This gear turns the horizontal wheel axle of a robot's swivelling drive from the upright shaft above it.

- Datum: shaft axis; heights from the axle's centreline, which crosses it.
- Shaft: 2.0 diameter, knurled, lower end at 2.5. The gear is pressed on from below.
- Axle: 2.0 diameter.
- Pinion on the axle: PA6, 12 teeth, module 0.7, tip radius 4.9, root radius 3.5, from 4.9 to 7.6 off the shaft axis. It should turn 4/3 times as fast as the shaft.
- Swivelling housing: hub face at 6.95 above, which rests on this gear when the robot is lifted; side walls 8.1 from the shaft axis.
- Torque: 63 mN m with the motor stalled and the swivel held.
- Floor dust and hair may get in.
- 200,000 a year.

Sixteen teeth give the 4/3 ratio with the 12-tooth pinion, at a pitch radius of 5.6. They point down from a disc 1.4 thick. Their roots lie 5.1 above the axle, 0.2 clear of the pinion's tips.

The teeth run from radius 5.3 to 7.0, inside the pinion's width at both ends. They thicken outward, from 1.15 to 2.15 at the root, because the pitch widens with radius. Stalled, they carry 63/5.6 = 11.3 N. At a depth of 1.3 the root sees 11.3 × 1.3 / 0.92 = 16 MPa, easy for acetal, which also runs well on PA6.

A disc alone would grip too little shaft. A 5 mm hub reaches down between the teeth to 0.6 above the axle's surface and gives a 4.3 deep press bore. The bore ends on a floor with a vent, so the shaft's end sets the height. The hub's top stands 0.3 proud, as a thrust face for the housing. Injection moulding forms all of it in a straight pull.

The model, in CadQuery:

```python
"""Crown gear."""

import cadquery as cq

PLAY = 0.2
SHAFT_D = 2.0
GRIP, END_WALL, VENT_D = 0.08, 0.9, 1.2  # press on the knurls; the vented floor that a shaft's end stops on
RUN_D = SHAFT_D + PLAY
CROWN_TEETH = 16
PINION_TEETH = 12
CROWN_MODULE = 0.7
CROWN_TOOTH = [(5.3, 1.15, 0.3), (5.8, 1.7, 0.5), (7.0, 2.15, 0.2)]  # radius, thickness at root and tip
CROWN_DEPTH, CROWN_T, CROWN_HUB = 1.3, 1.4, 1.7
TYRE_D = 18.0
AXLE_Z = TYRE_D / 2
CROWN_Z = AXLE_Z + (RUN_D - SHAFT_D) / 2 + CROWN_MODULE * (PINION_TEETH / 2 + 1) + PLAY  # heights here are from the floor; the mesh is set for the axle 0.1 above AXLE_Z, where the robot's weight holds it against the top of its play in the housing
SHAFT_Z0 = 11.6


def stopped_bore(z0, z1, lead=0.25):
    """A press bore for a shaft's end, which enters at z0 and stops on a vented floor at z1."""
    way, r = 1 if z1 > z0 else -1, (SHAFT_D - GRIP) / 2
    return (
        cq.Workplane("XZ")
        .polyline([(0, z0), (r + lead, z0), (r, z0 + way * lead), (r, z1), (VENT_D / 2, z1), (VENT_D / 2, z1 + way * END_WALL), (0, z1 + way * END_WALL)])
        .close()
        .revolve(360, (0, 0), (0, 1))
    )


def make_crown_gear():
    """Origin in the plane of its tooth roots; the teeth point down."""
    sections = [
        cq.Wire.makePolygon(
            [cq.Vector(r, -root / 2, 0.02), cq.Vector(r, root / 2, 0.02), cq.Vector(r, tip / 2, -CROWN_DEPTH), cq.Vector(r, -tip / 2, -CROWN_DEPTH)],
            close=True,
        )
        for r, root, tip in CROWN_TOOTH
    ]
    tooth = cq.Workplane(obj=cq.Solid.makeLoft(sections, True))

    hub_z0 = SHAFT_Z0 - END_WALL - CROWN_Z
    hub = cq.Workplane("XY", origin=(0, 0, hub_z0)).circle(5 / 2).extrude(CROWN_HUB - hub_z0)
    gear = cq.Workplane("XY").circle(CROWN_TOOTH[-1][0] + 0.2).extrude(CROWN_T).union(hub)
    for k in range(CROWN_TEETH):
        gear = gear.union(tooth.rotate((0, 0, 0), (0, 0, 1), 360 * k / CROWN_TEETH))
    return gear.cut(stopped_bore(CROWN_HUB, SHAFT_Z0 - CROWN_Z))


result = make_crown_gear()
```
